- Half of a fixed blade row in a turbomolecular pump. Two halves make a row; three such rows stand between spinning rows, stop the gas swirling and pass it down.
- The rotor is one piece, so each half must go in from the side.
- Datum: top face of the ring on which the half lies.
- Support: that ring, 259 to 276.24 mm across. The next ring presses from above on the same band, and surrounds the half with a 276.4 mm bore.
- Rotor: hub 144 mm; blades end 1.5 mm below the datum and start again 12.5 mm above it. Their tips are 256 mm across.
- Motion: 28,800 rpm, clockwise from above. Rotor blades between these rows lean at 35°, top edge leading. At a touchdown the blade tips can move up to 0.56 mm along the axis and 0.4 mm sideways.
- Chlorine and fluorine compounds, in vacuum.
- 2,400 a year; dedicated press tools are allowed.

At 2,400 a year a progressive die pays, so the whole half is punched and bent from 1 mm aluminium 5052-H32. This sheet takes a bend with an inside radius of its own thickness.

Each of the 18 vanes is cut free on three sides and stays joined to a 2 mm radial spoke along the fourth. It is then bent up by 35°, leaning against the rotor blades. No vane has to be made or fixed separately.

The outer corners of the vanes reach 11.3 mm above the datum. That leaves 1.2 mm below the next blades, or 0.6 mm after the 0.56 mm that the tips can move at a touchdown.

The inner rim is 4 mm wide with a 147 mm bore, 1.5 mm clear of the hub. It ties the inner ends of the spokes together. The outer rim is 8.5 mm wide, from 259 to 276 mm, and is the band that the rings pinch. It has 0.2 mm of room in the bore round it.

The part in CadQuery (millimetres):

```python
"""Upper stator half."""

from math import cos, radians, sin
import cadquery as cq

ROW_GAP = 1.5
ROOT_D, ANGLE, VANES = 144, 35, 18  # vanes in each stator half
CHANNEL_D, RIM_D = 259, 276
SHEET, INNER_RIM, SPOKE_W, SLIT, VANE_K, END_SPOKE = 1, 4, 2, 1, 0.38, 1.2  # the last in degrees


def turn(x, y, angle):
    a = radians(angle)
    return x * cos(a) - y * sin(a), x * sin(a) + y * cos(a)


def vane_layout():
    """In the flat, for a spoke along +x: the turn to the next spoke, the window between the two, the vane in it, and the bend's length."""
    pitch = (180 - 2 * END_SPOKE) / VANES
    inner, outer, root = ROOT_D / 2 + ROW_GAP + INNER_RIM, CHANNEL_D / 2, SPOKE_W / 2 + SHEET / 2
    window = [(x, SPOKE_W / 2) for x in (inner, outer)] + [turn(x, -SPOKE_W / 2, pitch) for x in (outer, inner)]
    vane = [(x, root) for x in (inner + SLIT, outer - SLIT)] + [turn(x, -SPOKE_W / 2 - SLIT, pitch) for x in (outer - SLIT, inner + SLIT)]
    return pitch, window, vane, radians(ANGLE) * (1 + VANE_K) * SHEET


def make_stator_half():
    pitch, window, (a, b, *tip), bend = vane_layout()
    hinge = (0, a[1], 2 * SHEET), (1, a[1], 2 * SHEET)

    root = cq.Workplane("XY", origin=(a[0], a[1] - SHEET, 0)).box(b[0] - a[0], SHEET, SHEET, centered=False)
    curve = (
        cq.Workplane("XZ", origin=(0, a[1], 0))
        .polyline([(a[0], 0), (b[0], 0), (b[0], SHEET), (a[0], SHEET)])
        .close()
        .revolve(ANGLE, (0, 2 * SHEET), (1, 2 * SHEET))
    )
    flat = (
        cq.Workplane("XY")
        .polyline([a, b] + [(x, y - bend) for x, y in tip])
        .close()
        .extrude(SHEET)
        .rotate(*hinge, ANGLE)
    )
    vane = root.union(curve).union(flat)

    inner_r, outer_r = ROOT_D / 2 + ROW_GAP, RIM_D / 2
    part = (
        cq.Workplane("XZ")
        .polyline([(inner_r, 0), (outer_r, 0), (outer_r, SHEET), (inner_r, SHEET)])
        .close()
        .revolve(180, (0, 0), (0, 1))
    )
    opening = cq.Workplane("XY").polyline(window).close().extrude(SHEET)
    angles = [END_SPOKE + i * pitch for i in range(VANES)]
    for angle in angles:
        part = part.cut(opening.rotate((0, 0, 0), (0, 0, 1), angle))
    for angle in angles:
        part = part.union(vane.rotate((0, 0, 0), (0, 0, 1), angle))
    return part


result = make_stator_half()
```
